The hollow side beams of a palletizer's head are closed by 2 mm sheet covers. Upright pieces inside the beam hold them.

- Beam: lower and upper flanges, each 5 mm thick, 300 mm over their outer faces. At the nose there is only the lower flange.
- The cover lies flat against the piece. M8 screws hold it, 40 and 260 mm above the beam's underside, with no access from behind.
- On one side of the head, a 10 mm bracket for an air cylinder is bolted on through the cover, with one M8 x 20 bolt in each of two pieces, 155 mm above the underside.
- That bolt brings up to 0.94 kN along the beam, 0.7 kN up or down and 0.36 kN square to the cover, reversing with every layer.
- One version for all places.
- Painted, dry hall. 180 a year.

The piece is a tapped strut: a flat bar shape of 40 x 290 in 8 mm S235, laser cut, then drilled and tapped. Its 290 length fills the space between the flanges, so it can be welded at both ends where there are two.

The thickness comes from the threads. The M8 x 20 bolt passes 12 mm of bracket and cover and has 8 mm left, which the plate uses in full.

The width comes from the cylinder. Its 935 N along the beam acts 150 from one end and 140 from the other, so the strut bends with 935 x 150 x 140 / 290 = 68 N m. On edge, 8 x 40² / 6 = 2133 mm³ gives 32 MPa. The 0.36 kN square to the cover bends it the weak way: 26 N m over 341 mm³ beside the hole adds 76 MPa. The welded ends ease both, but the load reverses, so this is to be tested.

All six get the middle hole, though only two use it.

The model, in build123d:

```python
"""Cover post, drawn lying flat: y is the height above the beam's underside, so the piece begins at y = 5."""

from types import SimpleNamespace as Sizes
from build123d import *

UP = (0, 0, 1)


def grid(xs, ys):
    return [(x, y) for x in xs for y in ys]


def rect(x0, x1, y0, y1):
    return [(x0, y0), (x1, y0), (x1, y1), (x0, y1)]


HEAD = Sizes(nose=-1712, tail=1170, low=2880, web=700, deep=300, nose_deep=420, step=(-850, -720), flange=5, cover=2, wall=8, crosses=(190, 780), motor_bay=-1440)
COVER = Sizes(posts=(-1400, -700, -400), screws=(40, 260), bolt=155, grommet=(-1560, 110), lead=(-1370, 335))


def plate(thick, outline, *holes, windows=(), corner=0, edge=0):
    """A flat piece on z = 0. Each of holes is (diameter, spots); windows are outlines; edge is the break on outline and windows."""
    with BuildPart() as piece:
        with BuildSketch() as face:
            Polygon(*anticlockwise(outline), align=None)
            if corner:
                fillet(face.vertices(), corner)
            for window in windows:
                Polygon(*anticlockwise(window), align=None, mode=Mode.SUBTRACT)
            for d, spots in holes:
                with Locations(*spots):
                    Circle(d / 2, mode=Mode.SUBTRACT)
        extrude(amount=thick, dir=UP)
        if edge:
            chamfer([rim for side in piece.faces().filter_by(Plane.XY) for rim in side.edges() if not rim.is_closed], edge)
    return piece.part


def anticlockwise(points):
    area = sum(a[0] * b[1] - a[1] * b[0] for a, b in zip(points, points[1:] + points[:1]))
    return points if area > 0 else points[::-1]


result = plate(8, rect(-20, 20, HEAD.flange, HEAD.deep - HEAD.flange), (8, grid([0], (*COVER.screws, COVER.bolt))))
```
